Two folding rubber bellows close the mouth of a tensile tester's column above and below the moving arm, and each of their four ends has to be fixed flat to a neighbour: the bed, the arm's underside, the arm's top and the column's top plate. With the middle of the mouth at the column's front face as datum, every neighbour has M3 threads 13 mm to each side and 10 mm back; the mouth is 97 mm wide, and two of the ends travel through it with the arm; the bellows' end fold, which is punched over the screws, lies 3.5 to 17 mm back. The pull is only that of stretched rubber, the air is that of a laboratory, and 1200 pieces a year are needed.

Rubber can't be screwed down evenly by two M3 screws, so a stiff strip spreads their grip and gives the glue a flat face. All four ends have the same threads, so one part serves them all.

It is 91 × 13 × 3 mm, laser cut from S235, then drilled and countersunk in a jig.

- **Length:** 91 mm leaves 3 mm on each side of the mouth for the two strips that travel.
- **Width:** 13 mm stays within the 13.5 mm depth of the end fold, so nothing sticks out of the bellows' path.
- **Thickness:** the screw heads must lie flush, clear of the first pleat. A 90° countersink from 3.4 to 6.72 mm is 1.66 mm deep, which leaves 1.34 mm of straight hole below it. In a 1.5 mm strip it would break right through.

The model, in OpenSCAD:

```openscad
// Bellows plate. The origin is the middle of the face that lies on the neighbour,
// 10 mm behind the column's front face; z points toward the bellows.

$fn = 96;

MOUTH_HALF = 48.5;
STRIP_T = 3;
STRIP_W = 13;
STRIP_SCREW_X = 13;
STRIP_SINK = 6.72;  // ISO 10642 M3
COLUMN_PLAY = 3;  // all that moves clears the extrusion by so much
TONGUE_HALF = MOUTH_HALF - COLUMN_PLAY;
CLEAR = 3.4;  // ISO 273, M3
eps = 0.01;

// Through hole with a 90 degree countersink, its mouth at z = 0
module countersunk_hole() {
    translate([0, 0, -STRIP_T - eps])
        cylinder(h = STRIP_T + 2 * eps, d = CLEAR);
    translate([0, 0, -STRIP_SINK / 2])
        cylinder(h = STRIP_SINK / 2 + eps, r1 = 0, r2 = STRIP_SINK / 2 + eps);
}

module plate() {
    difference() {
        translate([-TONGUE_HALF, -STRIP_W / 2, 0])
            cube([2 * TONGUE_HALF, STRIP_W, STRIP_T]);
        for (x = [-STRIP_SCREW_X, STRIP_SCREW_X])
            translate([x, 0, STRIP_T])
                countersunk_hole();
    }
}

plate();
```
